Outboard half of a small gearmotor's housing; 100,000 a year. Datum: output axis at x = y = 0, seam at z = 0, z outboard, motor toward +x.

1. Complete housing: 23 mm high, 18.8 mm wide.
2. Output shaft: 5.4 mm journal, 7.6 mm thrust collar at z = 7.85. Its gear is 19 mm across.
3. Fixed 2 mm gear pin at x = 12, ending at z = 9.5. The gear on it ends at z = 7.85.
4. Motor: axis along x, front face at x = 26.5, body 20 mm round with flats 15 mm apart in z, front boss 6 × 1.6.
5. Other half: 1.6 mm pegs, 2 mm high, at (−8.4, ±8.4) and (24.3, ±9.3); pilots for 2.2 mm tapping screws at (23.3, ±5.4).
6. M3 mounting screws at (20.5, ±8.75). A flat tab lies on the outer face from x = 14.5 to 26.5.
7. A strap from the rear holds the motor and needs a catch at x = 31.
8. Bearing load: 5.5 N running, 51 N from a hand. Greased, indoors.

The seam plane is the natural mould parting: everything inside draws off toward it. ABS holds its size well enough for gear centres. The chamber's walls are 1.2 mm, with 0.6° of draft; the neck's are 1.1 mm round the motor and 1.0 mm at its flats.

The shaft runs directly in a 5.6 mm bore. Its cylindrical part is 1.1 mm long, so 5.5 N gives 5.5 / (5.4 × 1.1) = 0.9 MPa, fit for greased plastic. The 51 N hand load gives 8.6 MPa briefly. Raised rings at z = 8.0 take the thrust of shaft and gear with 0.15 mm of float.

The gear pin ends 0.1 mm beyond the outer face, so a 4 mm stud, 1.6 mm high, covers its socket. The tab lies over the housing screws, so their heads are sunk to a seat at z = 6.8. The M3 screws pass through solid bosses, which take the clamping.

A half neck surrounds the motor, and its hook has a sloped back for the strap to ride over. A nose lug with a 2.6 mm hole completes the half.

The part in CadQuery (millimetres):

```python
"""Case lid. The outboard half, with the locating stud and the sunk screw seats."""

from math import radians, tan
import cadquery as cq

SIDES = (-1, 1)
DRAFT = 1
FINE_DRAFT = 0.6
M3_HOLE = 3.2
CASE_SCREW_HEAD_D = 4.2
SHAFT_D = 5.4
LEAD_IN = 0.3
CASE_H, CASE_W, CASE_WALL, CASE_CORNER_R, CASE_EDGE_R = 23, 18.8, 1.2, 4.5, 0.8
CASE_NOSE, CASE_END, NECK_END = -11.5, 26.5, 39
NECK_D, NECK_W = 22.4, 17.2
LUG_L, LUG_W, LUG_T, LUG_HOLE = 5, 5, 2.6, 2.6
HOOK_X, HOOK_L, HOOK_W, HOOK_H = 31, 4, 4.6, 1.4
MOUNT_X, MOUNT_PITCH = 20.5, 17.5  # the TT gearmotor's mounting holes; the screws clamp through solid bosses
STUD_D, STUD_H = 4, 1.6
CASE_SCREW_X, CASE_SCREW_Y, CASE_SCREW_SEAT = 23.3, 5.4, 6.8
CASE_SCREW_HOLE = 2.5
BOSS_D, SEAT_BOSS_D, MOUNT_BOSS_D = 4.4, 6, 5
PEG_D = 1.6
PEG_BOSS_D = 3.6
FRONT_PEG = (-8.4, 8.4)
REAR_PEG = (24.3, 9.3)
THRUST_D, THRUST_H = 7.6, 0.2
RUN = 0.2
SLIP = 0.1
CASE_FLOOR = CASE_W / 2 - CASE_WALL
THRUST_Z = CASE_FLOOR - THRUST_H
MODULE = 0.5
Z_SECOND_PINION = 12
Z_OUTPUT = 36
PIN_X = MODULE * (Z_OUTPUT + Z_SECOND_PINION) / 2
PIN_D = 2
GEAR_PIN_L = 18
PIN_FOOT, PIN_ROOM = -8.5, 0.6  # the gear pin's lower end, and the room over its upper one
GEAR_HUB_D = 4.6
MOTOR_D = 20
MOTOR_AF = 15
CAN_L = 20
MOTOR_BOSS_D = 6
MOTOR_BOSS_H = 1.6


def slope(angle):
    return tan(radians(angle))


def section(points):
    """A closed outline in the XZ plane."""
    return cq.Workplane("XZ").polyline(points).close()


def discs(diameter, places, z=0):
    return cq.Workplane("XY", origin=(0, 0, z)).pushPoints(places).circle(diameter / 2)


def bore(diameter, start, end):
    """A hole along z, with a lead-in at its start."""
    r, way = diameter / 2, 1 if end > start else -1
    return section(
        [(0, start), (r + LEAD_IN, start), (r, start + way * LEAD_IN), (r, end), (0, end)]
    ).revolve(360, (0, 0, 0), (0, 1, 0))


def mirrored(points):
    return [(x, side * y) for x, y in points for side in SIDES]


MOUNT_HOLES = mirrored([(MOUNT_X, MOUNT_PITCH / 2)])
CASE_SCREWS = mirrored([(CASE_SCREW_X, CASE_SCREW_Y)])
PEGS = mirrored([FRONT_PEG, REAR_PEG])


def case_block(inset):
    """One half of the gear chamber, from the seam up: its outside, or with an inset its room."""
    outline = (
        cq.Sketch()
        .rect(CASE_END - CASE_NOSE - 2 * inset, CASE_H - 2 * inset)
        .vertices("<X")
        .fillet(CASE_CORNER_R - inset)
        .reset()
    )
    return (
        cq.Workplane("XY", origin=((CASE_NOSE + CASE_END) / 2, 0, 0))
        .placeSketch(outline)
        .extrude(CASE_W / 2 - inset, taper=FINE_DRAFT)
        .faces(">Z")
        .edges("not >X")
        .fillet(CASE_WALL / 3 if inset else CASE_EDGE_R)
    )


def along_motor(diameter, across, x):
    """A two-flat section about the motor's axis."""
    outline = cq.Sketch().circle(diameter / 2).rect(2 * diameter, across, mode="i")
    return cq.Workplane("YZ", origin=(x, 0, 0)).placeSketch(outline)


def motor_seat():
    """The motor's room in the neck; its front wall leans by the draft."""
    front = CASE_END - MOTOR_AF / 2 * slope(FINE_DRAFT)
    room = section(
        [(front, 0), (front + CAN_L, 0), (front + CAN_L, MOTOR_AF), (2 * CASE_END - front, MOTOR_AF)]
    ).extrude(MOTOR_D, both=True)
    return along_motor(MOTOR_D + RUN, MOTOR_AF + RUN, front - 1).extrude(CAN_L).intersect(room)


def corner_web():
    """The filling between a case screw, a mounting hole and the corner of the case."""
    corner_x, corner_y = CASE_END - CASE_WALL / 2, (CASE_H - CASE_WALL) / 2
    foot = cq.Wire.makePolygon(
        [
            cq.Vector(CASE_SCREW_X, CASE_SCREW_Y, 0),
            cq.Vector(corner_x, CASE_SCREW_Y, 0),
            cq.Vector(corner_x, corner_y, 0),
            cq.Vector(MOUNT_X, corner_y, 0),
            cq.Vector(MOUNT_X, MOUNT_PITCH / 2, 0),
        ],
        close=True,
    )
    top = foot.offset2D(CASE_FLOOR * slope(FINE_DRAFT), "intersection")[0]
    top = top.translate(cq.Vector(0, 0, CASE_FLOOR))
    return cq.Workplane(obj=cq.Solid.makeLoft([foot, top], True))


def case_half():
    """What both halves share, from the seam at z = 0 up."""
    # Neck round the motor, with a hook for the strap
    half = along_motor(NECK_D, NECK_W, CASE_END - CASE_WALL).extrude(NECK_END - CASE_END + CASE_WALL)
    half = half.intersect(
        section(
            [(0, 0), (NECK_END, 0), (NECK_END - CASE_W * slope(DRAFT), CASE_W), (0, CASE_W)]
        ).extrude(CASE_H, both=True)
    )
    foot, top = NECK_W / 2, NECK_W / 2 + HOOK_H
    half = half.union(
        section(
            [(HOOK_X, foot), (HOOK_X + HOOK_L, foot), (HOOK_X + 1, top), (HOOK_X, top)]
        ).extrude(HOOK_W / 2, both=True)
    )
    half = half.union(case_block(0))
    # Nose lug
    half = half.union(
        cq.Workplane("XY", origin=(CASE_NOSE - LUG_L, 0, 0)).box(
            LUG_L + CASE_WALL / 2, LUG_W, LUG_T / 2, centered=(False, True, False)
        )
    )
    half = half.cut(discs(LUG_HOLE, [(CASE_NOSE - LUG_L / 2, 0)]).extrude(LUG_T))
    half = half.cut(case_block(CASE_WALL))
    # Bosses of the pegs and screws, and the thrust face round the output shaft
    for diameter, places in (
        (PEG_BOSS_D, mirrored([FRONT_PEG])),
        (MOUNT_BOSS_D, MOUNT_HOLES),
        (BOSS_D, CASE_SCREWS),
    ):
        half = half.union(discs(diameter, places).extrude(CASE_FLOOR, taper=-FINE_DRAFT))
    web = corner_web()
    half = half.union(web).union(web.mirror("XZ"))
    half = half.union(discs(THRUST_D, [(0, 0)], THRUST_Z).extrude(THRUST_H))
    # Motor seats and shaft bearing
    half = half.cut(motor_seat())
    half = half.cut(
        cq.Workplane("YZ", origin=(CASE_END, 0, 0))
        .circle((MOTOR_BOSS_D + SLIP) / 2)
        .extrude(MOTOR_BOSS_H, both=True)
    )
    return half.cut(bore(SHAFT_D + RUN, THRUST_Z, CASE_W))


seat_back = CASE_SCREW_SEAT - CASE_WALL
stud = (
    discs(STUD_D, [(PIN_X, 0)], CASE_W / 2)
    .extrude(STUD_H, taper=DRAFT)
    .faces(">Z")
    .edges()
    .fillet(LEAD_IN)
)
lid = (
    case_half()
    .union(stud)
    .union(discs(SEAT_BOSS_D, CASE_SCREWS, seat_back).extrude(CASE_FLOOR - seat_back, taper=-FINE_DRAFT))
    .cut(discs(CASE_SCREW_HEAD_D + RUN, CASE_SCREWS, CASE_SCREW_SEAT).extrude(CASE_W))
    .cut(discs(CASE_SCREW_HOLE, CASE_SCREWS).extrude(CASE_SCREW_SEAT, taper=FINE_DRAFT))
    .cut(discs(M3_HOLE + SLIP, MOUNT_HOLES).extrude(CASE_W / 2, taper=FINE_DRAFT))
)
# Socket of the gear pin and holes for the pegs
lid = (
    lid.union(discs(GEAR_HUB_D, [(PIN_X, 0)], THRUST_Z).extrude(THRUST_H))
    .cut(bore(PIN_D + SLIP, THRUST_Z, PIN_FOOT + GEAR_PIN_L + PIN_ROOM).translate((PIN_X, 0, 0)))
    .cut(discs(PEG_D + 1.5 * SLIP, PEGS).extrude(seat_back, taper=FINE_DRAFT))
)

result = lid
```
